Front end of a servo motor: it bolts to the customer's machine and carries the front shaft bearing. Depths run rearward from the mounting face.

- Machine: 100 mm square, spigot 95 j6 standing 3.5 mm forward, four 9 mm holes on a 115 mm circle. M8 screws with 16 mm washers enter from behind.
- Housing: joint face at 21 mm, bore 91 H7, O-ring of 1.5 mm cord. Four M4 tie screws at x ±28, y ±41 mm end at 13 mm.
- Bearing: 52 mm across, from 11.5 to 26.5 mm. It must slide as shaft and casing warm up. A wave washer, 51.5 mm across and 2 mm high, pushes it rearward with 150 N.
- Dust cap: 60.7 mm across, its back at 7.2 mm.
- The potted winding starts at 27.5 mm.
- Bearing load 1,420 N (1,050 N at the shaft end × 149 / 110), torque 37.9 Nm.
- Splashing water, over 100 °C.
- 20,000 a year.

Machine, housing and bearing must share one axis here. I turn the housing register and the bearing seat in one chucking, and the spigot from that register. At 20,000 a year the blank is an A380 die casting, which brings the pockets and ribs with it.

The bearing seat is 52.02 mm, so the outer ring can slide. It opens to the rear, and a lip 2.3 mm thick separates the wave washer from the dust cap's recess.

The hub round the bearing has a wall of about 4 mm. Front and back are cored until only 3 mm is left between hub and rim, so six ribs tie the two together.

The register is 90.96 mm across and 6 mm long. Its groove leaves the O-ring 1.2 mm of its 1.5, a squeeze of 20%. The tie screws engage 8 mm in blind threads, so no water gets in along them. The sides bulge 1 mm beyond the 100 mm square.

The model, in CadQuery:

```python
"""Front flange."""

from math import cos, radians, sin, sqrt, tan
import cadquery as cq

FRAME, CORNER_R, PLATE_T = 100, 8, 8.5
SPIGOT_D, SPIGOT_H, MOUNT_CIRCLE, MOUNT_HOLE = 95, 3.5, 115, 9
SPOT_D, SPOT_Z = 16.5, 7.5  # spot faces for M8 washers
HALF = FRAME / 2
MOUNT_XY = MOUNT_CIRCLE / 2 * cos(radians(45))
HOUSING_Z = 21
BULGE_R, SIDE_LEAN, LOBE, HOLLOW_R, TOP_FLAT = 51, 11.5, 31.5, 7, 27
DRAFT, CORE_DRAFT, STOCK = 1, 2, 0.5  # on the die castings
BORE, REGISTER_L, REGISTER_PLAY = 91, 6, 0.04
SEAL_DEPTH = 1.2
SEAL_W = 2
SEAL_AT = 3
TIE_X = 28
TIE_Y = 41
TIES = [(i * TIE_X, j * TIE_Y) for i, j in ((1, 1), (-1, 1), (-1, -1), (1, -1))]
TIE_TAP = 10
PITCH = {2: 0.4, 3: 0.5, 4: 0.7}
CAP_D = 61
CAP_Z = 5
CAP_T = 2.2
FRONT_BEARING = (25, 52, 15, 33.6, 34.2)
G6 = 0.02
FRONT_SEAT = FRONT_BEARING[1] + G6
WAVE_Z = 9.5
WAVE_LIP = 42
HUB_END = HOUSING_Z + REGISTER_L
FLANGE_FACE = [(SPIGOT_D - 1, -SPIGOT_H), (SPIGOT_D, 0.5 - SPIGOT_H), (SPIGOT_D, 0)]
FLANGE_BORE = [(CAP_D + 0.6, 0.5), (CAP_D, 0.8), (CAP_D, CAP_Z + CAP_T), (WAVE_LIP, CAP_Z + CAP_T), (WAVE_LIP, WAVE_Z + 1)]
FLANGE_SEAT = [(FRONT_SEAT + 1.4, HUB_END), (FRONT_SEAT, HUB_END - 1.5), (FRONT_SEAT, WAVE_Z), (WAVE_LIP - 2, WAVE_Z)]


def turn(point, angle):
    a = radians(angle)
    return point[0] * cos(a) - point[1] * sin(a), point[0] * sin(a) + point[1] * cos(a)


def circle_of(radius, count, start=0):
    return [turn((radius, 0), start + k * 360 / count) for k in range(count)]


def square_of(pitch, x=0, y=0):
    return [(x + u, y + v) for u, v in circle_of(pitch / sqrt(2), 4, 45)]


def shape(points):
    """A face through the points, with the corners that have a radius rounded."""
    corners = [p[:2] for p in points]
    face = cq.Sketch().polygon([*corners, corners[0]])
    for p in points:
        if len(p) > 2:
            face = face.reset().vertices(cq.selectors.NearestToPointSelector((*p[:2], 0))).fillet(p[2])
    return face.reset()


def turned(section):
    profile = shape([(d / 2, *rest) for d, *rest in section])
    return cq.Workplane("XZ").placeSketch(profile).revolve(360, (0, 0, 0), (0, 1, 0))


def tube(bore, outside, z0, z1):
    return turned([(bore, z0), (outside, z0), (outside, z1), (bore, z1)])


def holes(z, places, d, depth):
    """Straight holes, down from the height z."""
    return cq.Workplane("XY", origin=(0, 0, z)).pushPoints(places).circle(d / 2).extrude(-depth)


def cored(z, places, d, depth, taper):
    """Cast holes, down from the height z and narrowing with the draft."""
    core = cq.Solid.makeCone(d / 2, d / 2 - depth * tan(radians(taper)), depth, cq.Vector(0, 0, 0), cq.Vector(0, 0, -1))
    return cq.Workplane("XY", origin=(0, 0, z)).pushPoints(places).eachpoint(lambda loc: core.moved(loc))


def tapped(z, places, d, depth):
    return holes(z, places, d, depth).union(holes(z, places, d - PITCH[d], depth + 3 * PITCH[d]))


def register(d, face, way):
    """A centring step from its tip to the joint face."""
    d, tip = d - REGISTER_PLAY, face + way * REGISTER_L
    return [(d - 1, tip), (d, tip - way), (d, face)]


def seal_groove(d, z):
    return tube(d - 2 * SEAL_DEPTH, d + 1, z - SEAL_W / 2, z + SEAL_W / 2)


def outline():
    """The casing: flat top, bulged sides, corners hollowed for the mounting screws."""
    apex, lean, wall = BULGE_R / cos(radians(SIDE_LEAN)), tan(radians(SIDE_LEAN)), MOUNT_XY - HOLLOW_R
    side = apex - LOBE * lean
    right = [((apex - HALF) / lean, -HALF), (LOBE, -side), (wall, 2 - side), (wall, -wall, HOLLOW_R), (side - 2, -wall), (side, -LOBE),
             (apex, 0, BULGE_R), (side, LOBE), (side - 2, wall), (wall, wall, HOLLOW_R), (wall, side - 0.5), (TOP_FLAT, HALF)]
    return right + [(-x, *rest) for x, *rest in reversed(right)]


def rim_pockets(z, depth, sides):
    """Cores out the rim beside the lobes, on the sides that lie at these angles."""
    places = [turn((43.7, way * 21), side) for side in sides for way in (1, -1)]
    return cored(z, places, 4.4, depth, CORE_DRAFT)


def flange_casting():
    bulge, flat = sqrt(BULGE_R**2 - HALF**2), HALF - CORNER_R
    plate = (
        cq.Workplane("XY", origin=(0, 0, -STOCK))
        .moveTo(HALF, -bulge)
        .threePointArc((BULGE_R, 0), (HALF, bulge))
        .lineTo(HALF, flat)
        .tangentArcPoint((flat, HALF), relative=False)
        .lineTo(-flat, HALF)
        .tangentArcPoint((-HALF, flat), relative=False)
        .lineTo(-HALF, bulge)
        .threePointArc((-BULGE_R, 0), (-HALF, -bulge))
        .lineTo(-HALF, -flat)
        .tangentArcPoint((-flat, -HALF), relative=False)
        .lineTo(flat, -HALF)
        .tangentArcPoint((HALF, -flat), relative=False)
        .close()
        .extrude(PLATE_T + STOCK, taper=DRAFT)
    )
    casing = (
        cq.Workplane("XY", origin=(0, 0, -STOCK))
        .placeSketch(shape(outline()))
        .extrude(HOUSING_Z + 2 * STOCK, taper=DRAFT)
    )
    nose, tail = -SPIGOT_H - STOCK, HUB_END + STOCK
    hub = turned([(0, nose), (SPIGOT_D + 0.8, nose), (SPIGOT_D + 1.1, 0), (BORE + 1.2, HOUSING_Z), (BORE + 0.8, tail), (0, tail)])
    casting = plate.union(casing).union(hub)
    casting = casting.cut(turned([(60, tail), (61.2, 11.5, 1), (68, 11.5), (75, 7), (BORE - 5.6, 7, 1), (BORE - 4.8, tail)]))  # cored back
    ribs = (
        cq.Workplane("XY", origin=(0, 0, 6))
        .polarArray(36.2, 30, 360, 6)
        .rect(15, 3.6)
        .extrude(HOUSING_Z - 6, taper=CORE_DRAFT)
    )
    casting = casting.union(ribs)
    # face groove and recess, then the bearing's seat, which opens to the inside
    casting = casting.cut(turned([
        (0, nose), (89, nose), (86.8, -2.5), (86.2, 4, 1.2), (71, 4, 1.2), (70.6, 1.6), (67.4, 0), (CAP_D - 0.7, 0),
        (CAP_D - 1.4, CAP_Z + CAP_T - STOCK, 0.8), (WAVE_LIP - 0.8, CAP_Z + CAP_T - STOCK), (WAVE_LIP - 1.2, WAVE_Z + STOCK),
        (FRONT_BEARING[1] - 1.6, WAVE_Z + STOCK, 0.8), (FRONT_BEARING[1] - 0.6, tail), (0, tail)]))
    return (
        casting
        .cut(cored(PLATE_T, square_of(2 * MOUNT_XY), MOUNT_HOLE - 0.3, PLATE_T + STOCK, 1.5))  # cored leads for the drills
        .cut(cored(HOUSING_Z + STOCK, TIES, 3.2, 15, DRAFT))
        .cut(cored(HOUSING_Z + STOCK, square_of(2 * MOUNT_XY), SPOT_D - 0.5, HOUSING_Z - SPOT_Z, DRAFT))
        .cut(cored(HOUSING_Z + STOCK, [(y, x) for x, y in TIES], 6.5, 18, CORE_DRAFT))  # the free lobes are cored out
        .cut(rim_pockets(HOUSING_Z + STOCK, 15.5, (0, 90, 180, 270)))
    )


flange = (
    flange_casting()
    .cut(turned([(0, -9), (0, 0.5), (74, 0.5), (74, -SPIGOT_H), *FLANGE_FACE, (150, 0), (150, -9)]))
    .cut(turned([(0, 0.5), *FLANGE_BORE, (0, WAVE_Z + 1)]))
    .cut(turned([(0, 40), (0, WAVE_Z), *FLANGE_SEAT[::-1], *register(BORE, HOUSING_Z, 1), (150, HOUSING_Z), (150, 40)]))
    .cut(seal_groove(BORE, HOUSING_Z + SEAL_AT))
    .cut(holes(PLATE_T, square_of(2 * MOUNT_XY), MOUNT_HOLE, PLATE_T))
    .cut(holes(HOUSING_Z, square_of(2 * MOUNT_XY), SPOT_D, HOUSING_Z - SPOT_Z))
    .cut(tapped(HOUSING_Z, TIES, 4, TIE_TAP))
)

result = flange
```
